- The shaft of a 3 kW servo motor. Datum: mounting face z = 0, rearward positive.
- Output end: 35 h6 out to z = -65, with a 10 x 8 x 50 key centred at -37 and an M8 end thread.
- Lip seal for a 40 shaft, z = -2.6 to 5.4.
- Front bearing, 40 bore, z = 9 to 32; it locates the shaft both ways.
- Rotor sheets, 46 bore, z = 47 to 127, with an inward tab 5.9 wide and 2.5 high; a 6 mm ring at each end.
- Rear bearing, 30 bore, z = 148 to 167, floating.
- Brake hub, 25 bore, z = 207 to 229, key 8 x 7 x 18; it must not creep.
- End plate hole, 18 across, z = 239 to 244.
- Encoder: 9 mm taper, 1:10, z = 248 to 260, M4 thread.
- Loads: 1,470 N radial at z = -37, 490 N axial, 47 N m; 43 N m at the hub.
- 5,000 a year.

Every neighbour but the keys slides on from one end or the other, so the diameters fall away from a single 50 mm collar at z = 32 to 41. The collar stops the front bearing on one side and the rotor's first ring on the other. I turn the shaft from C45 bar, which can be hardened locally where the seal runs.

Bearing seats, output end and taper are ground. A circlip groove in front of the bearing completes its lock, and another behind the hub keeps that in place.

Stress is low. Between the output keyway and the front bearing, nominal bending stays below 14 MPa. At the hub, 43 N m on the 21 mm circle beside the keyway gives 24 MPa. The bearings and the standard output end set the sizes, not strength.

The rotor seat is 46.04, a press fit for the sheets. Its keyway runs out into the 37 mm neck behind, so the tabs enter from the rear.

The model, in CadQuery:

```python
"""Shaft."""

import math
import cadquery as cq

PITCH = {3: 0.5, 4: 0.7, 5: 0.8, 6: 1.0, 8: 1.25, 17: 1.5}
FLANGE_T, HOUSING_L, SHIELD_T, BRAKE_HOUSING_L, END_PLATE_T = 18, 141, 15, 56, 14
Z_SHIELD = FLANGE_T + HOUSING_L
Z_BRAKE = Z_SHIELD + SHIELD_T
Z_END_PLATE = Z_BRAKE + BRAKE_HOUSING_L
Z_REAR = Z_END_PLATE + END_PLATE_T
FRONT_BEARING = (40, 90, 23)
REAR_BEARING = (30, 72, 19)
Z_FRONT_BEARING = 9
Z_REAR_BEARING = 148
FRONT_CLIP, HUB_CLIP = (37.5, 1.75, 1.85), (23.9, 1.2, 1.3)  # DIN 471
SHEET = 0.5
SHEETS = 160
STACK_L, Z_STACK = SHEET * SHEETS, 47
CORE_BORE = 46
CORE_FIT = 0.04
TAB_W, TAB_H = 6, 2.5
BALANCE_T = 6
SHAFT_D, SHAFT_OUT, Z_SHOULDER = 35, 65, -9
COLLAR_D, NECK_D, BRAKE_NECK_D, STUB_D = 50, 37, 28, 14
KEY = (10, 8, 50)
KEY_DEPTH = 5
Z_KEY = -37
END_TAP, END_DRILL = 19, 25
TAPER_D, TAPER_L, TAPER = 9, 12, 0.1  # encoder taper 1:10
Z_TAPER = Z_REAR + 4
Z_SHAFT_END = Z_TAPER + TAPER_L
STUB_TAP, STUB_DRILL = 11, 14
BRAKE_BODY_L = 30
BRAKE_GAP = 0.3
ARMATURE_T = 7.7
HUB_BORE = 25
HUB_L = 22
HUB_KEY = (8, 7, 18)
HUB_KEY_DEPTH = 4
Z_ARMATURE = Z_BRAKE + BRAKE_BODY_L + BRAKE_GAP
Z_DISC = Z_ARMATURE + ARMATURE_T
Z_HUB = Z_DISC - 5


def turned(profile):
    """Revolves a profile of (radius, z) about Z."""
    return cq.Workplane("XZ").polyline(profile).close().revolve(360, (0, 0, 0), (0, 1, 0))


def tube(outside, inside, z0, z1):
    return cq.Workplane("XY", origin=(0, 0, z0)).circle(outside / 2).circle(inside / 2).extrude(z1 - z0)


def centre_thread(z, inward, size, depth, drilled, mouth):
    """A blind thread with a 60 degree centre of radius mouth; inward is 1 for up, -1 for down."""
    thread, drill = size / 2, (size - PITCH[size]) / 2
    profile = [(0, 0), (mouth, 0), (thread, (mouth - thread) * math.sqrt(3)), (thread, depth),
               (drill, depth), (drill, drilled), (0, drilled)]
    return turned([(r, z + inward * h) for r, h in profile])


Z_BORE_CLIP = Z_FRONT_BEARING + FRONT_BEARING[2]
Z_COLLAR_END, Z_CORE_END = Z_STACK - BALANCE_T, Z_STACK + STACK_L + BALANCE_T + 1
Z_HUB_END = Z_HUB + HUB_L
FRONT_JOURNAL, REAR_JOURNAL, CORE_SEAT = FRONT_BEARING[0] + 0.014, REAR_BEARING[0] + 0.012, CORE_BORE + CORE_FIT  # the journals are m5, the rotor seat a press fit
HUB_SEAT = HUB_BORE - 0.02
SHAFT_FRONT = [(SHAFT_D, -SHAFT_OUT, Z_SHOULDER, 1.5), (FRONT_JOURNAL, Z_SHOULDER, Z_BORE_CLIP, 1), (COLLAR_D, Z_BORE_CLIP, Z_COLLAR_END, 0.5)]
SHAFT_REAR = [(STUB_D, Z_TAPER - 1, Z_HUB_END + 4, 0.5), (HUB_SEAT, Z_HUB_END + 4, Z_HUB, 0.8), (BRAKE_NECK_D, Z_HUB, Z_REAR_BEARING + REAR_BEARING[2] + 1, 0.5),
              (REAR_JOURNAL, Z_REAR_BEARING + REAR_BEARING[2] + 1, Z_REAR_BEARING, 0.4), (NECK_D, Z_REAR_BEARING, Z_CORE_END, 0.5), (CORE_SEAT, Z_CORE_END, Z_COLLAR_END, 0.8)]
ENCODER_TAPER = [((TAPER_D - TAPER * TAPER_L) / 2, Z_SHAFT_END), (TAPER_D / 2, Z_TAPER), (TAPER_D / 2, Z_TAPER - 1)]
CLIP_GROOVES = [(FRONT_CLIP[0], Z_FRONT_BEARING - FRONT_CLIP[2], Z_FRONT_BEARING), (HUB_CLIP[0], Z_HUB_END, Z_HUB_END + HUB_CLIP[2])]
KEYWAYS = [(KEY[0] - 0.03, KEY[2], Z_KEY, SHAFT_D / 2 - KEY_DEPTH), (HUB_KEY[0], HUB_KEY[2], Z_HUB + HUB_L / 2, HUB_BORE / 2 - HUB_KEY_DEPTH),
           (TAB_W, Z_CORE_END + TAB_W - Z_STACK + 4, (Z_CORE_END + TAB_W + Z_STACK - 4) / 2, CORE_BORE / 2 - TAB_H - 0.3)]


def stepped(steps):
    """The outline of a row of shaft steps, from the free end inward."""
    return [p for d, z0, z1, c in steps for p in ((d / 2 - c, z0), (d / 2, z0 + math.copysign(c, z1 - z0)), (d / 2, z1))]


shaft = turned([(0, -SHAFT_OUT), *stepped(SHAFT_FRONT), *stepped(SHAFT_REAR)[::-1], *ENCODER_TAPER[::-1], (0, Z_SHAFT_END)])
for d, z0, z1 in CLIP_GROOVES:
    shaft = shaft.cut(tube(COLLAR_D + 2, d, z0, z1))
for width, length, z, floor in KEYWAYS:
    shaft = shaft.cut(cq.Workplane("YZ", origin=(floor, 0, z)).slot2D(length, width, 90).extrude(10))
shaft = shaft.cut(centre_thread(-SHAFT_OUT, 1, 8, END_TAP, END_DRILL, 4.8))
shaft = shaft.cut(centre_thread(Z_SHAFT_END, -1, 4, STUB_TAP, STUB_DRILL, 2.5))

result = shaft
```
